This is the top of a rolling stand on which a kiln sits. Datum: centre of the top face, x to the right, y to the rear.

- Top 457 mm square, nothing above it. Load 1335 N, on the rim or spread evenly.
- Four corner legs. Each has a wing against the front or rear face (y = ±228.5), with 1/4 in screws at x = ±172 and ±211. Each has a side wing between x = ±223.9 and ±226.6, from the corner to y = ±155. A tab continues inward from that wing to y = ±125, with a screw at y = ±138. All screws are 25 mm below the top.
- A vent cup's 115 mm rim rises through the centre; its flange, up to 140 mm, is pressed up from below.
- Three M5 studs hang at (33, ±74) and (-74, 0).
- Two stiffening angles support the middle, at y = ±94 to ±113.
- A 102 mm hose leaves sideways, its top 58 mm down.
- 150 °C, damp fumes. 1,000 a year.

The load may sit on the rim, so the rim has to be a beam. I fold a pan from 1.9 mm zinc-coated steel with flanges 48 mm deep, which stay above the hose. With half the load on the front flange between its inner screws, 667 x 344 / 8 over 1.9 x 48² / 6 gives 39 MPa. The stiffening angles look after the middle.

The side flanges stop at y = ±153 and the sheet is notched back to x = ±221, which leaves 2.9 mm beside each leg's side wing. The notch has a 3.5 mm radius; it is the place to watch in a load test.

The opening is 130 mm: 7.5 mm clear round the rim, and 5 mm of land for a 140 mm flange. Three 5 mm holes take clinch studs, whose heads sit flush; six more are left open. Screw holes are 7.5 mm, to absorb the folds' tolerance. At 1,000 a year, laser cutting and four brake folds need no die.

CAD program (OpenSCAD, mm):

```openscad
// Deck.

$fn = 96;

DECK_T = 1.9; // 14 gauge
CORNER_R = 3;
BOLT_HOLE = 7.5; // for 1/4-20 screws; the play takes up the bends' tolerance
SIZE = 457; // 18 in
HALF = SIZE / 2;
TAB_X = HALF - DECK_T; // inside of the side flanges, where the legs' tabs lie
FLANGE = 48;
FRONT_FLANGE_END = 221; // from the middle; the corners are notched for the legs
SIDE_FLANGE_END = 153;
NOTCH_R = 3.5;
FRONT_BOLTS_X = [172, 211];
SIDE_BOLT_Y = 138;
BOLT_DROP = 25; // below the pan's top
VENT_D = 130;
VENT_HOLE = 5; // the size that an M5 clinch stud takes; those left open are for vents that screw on
VENT_HOLES_X = [33, 58];
VENT_HOLES_Y = 74;
STUDS = concat(
    [for (side = [-1, 1]) [VENT_HOLES_X[0], side * VENT_HOLES_Y]],
    [[-VENT_HOLES_Y, 0]] // the third stops the flange
);
CORNERS = [[1, -1], [1, 1], [-1, 1], [-1, -1]]; // front right, rear right, rear left, front left
DECK_HOLES = concat(
    [for (c = CORNERS, x = VENT_HOLES_X) [c[0] * x, c[1] * VENT_HOLES_Y]],
    [STUDS[2]]
);
EPS = 0.1;

// Area below a line at height top, with its upper corners rounded.
module arch(half, top, r, bottom) {
    hull() {
        for (side = [-1, 1])
            translate([side * (half - r), top - r]) circle(r);
        translate([-half, bottom]) square([2 * half, 1]);
    }
}

// Flange's outline, seen from its side, with its lower corners rounded.
module flange_outline(end) {
    hull() {
        for (side = [-1, 1])
            translate([side * (end - CORNER_R), CORNER_R - FLANGE]) circle(CORNER_R);
        translate([-end, -1]) square([2 * end, 1 + EPS]);
    }
}

// Sheet with a flange bent down at each side in x, half is from the middle to the flanges' outside.
module folded(half, end, t) {
    intersection() {
        rotate([90, 0, 0])
            linear_extrude(2 * (end + EPS), center = true)
                difference() {
                    arch(half, 0, 2 * t, -FLANGE);
                    arch(half - t, -t, t, -FLANGE - EPS);
                }
        rotate([90, 0, 90])
            linear_extrude(2 * (half + EPS), center = true)
                flange_outline(end);
    }
}

// Fillets in the inner corners of the pan's notches.
module notch_fillets(t) {
    for (i = [0, 1], j = [0, 1])
        mirror([i, 0, 0]) mirror([0, j, 0])
            translate([FRONT_FLANGE_END, SIDE_FLANGE_END, -t])
                linear_extrude(t)
                    difference() {
                        translate([-EPS, -EPS]) square(NOTCH_R + EPS);
                        translate([NOTCH_R, NOTCH_R]) circle(NOTCH_R);
                    }
}

// Sheet with four flanges and their screw holes. Origin: the middle of its top face.
module pan(t) {
    difference() {
        union() {
            rotate(90) folded(HALF, FRONT_FLANGE_END, t);
            folded(TAB_X + t, SIDE_FLANGE_END, t);
            notch_fillets(t);
        }
        // front bolts
        for (x = FRONT_BOLTS_X, side = [-1, 1])
            translate([side * x, 0, -BOLT_DROP])
                rotate([90, 0, 0])
                    cylinder(d = BOLT_HOLE, h = SIZE + 2 * EPS, center = true);
        // side bolts
        for (side = [-1, 1])
            translate([0, side * SIDE_BOLT_Y, -BOLT_DROP])
                rotate([0, 90, 0])
                    cylinder(d = BOLT_HOLE, h = SIZE + 2 * EPS, center = true);
    }
}

difference() {
    pan(DECK_T);
    translate([0, 0, -DECK_T - EPS])
        cylinder(d = VENT_D, h = DECK_T + 2 * EPS, $fn = 360);
    for (p = DECK_HOLES)
        translate([p[0], p[1], -DECK_T - EPS])
            cylinder(d = VENT_HOLE, h = DECK_T + 2 * EPS);
}
```
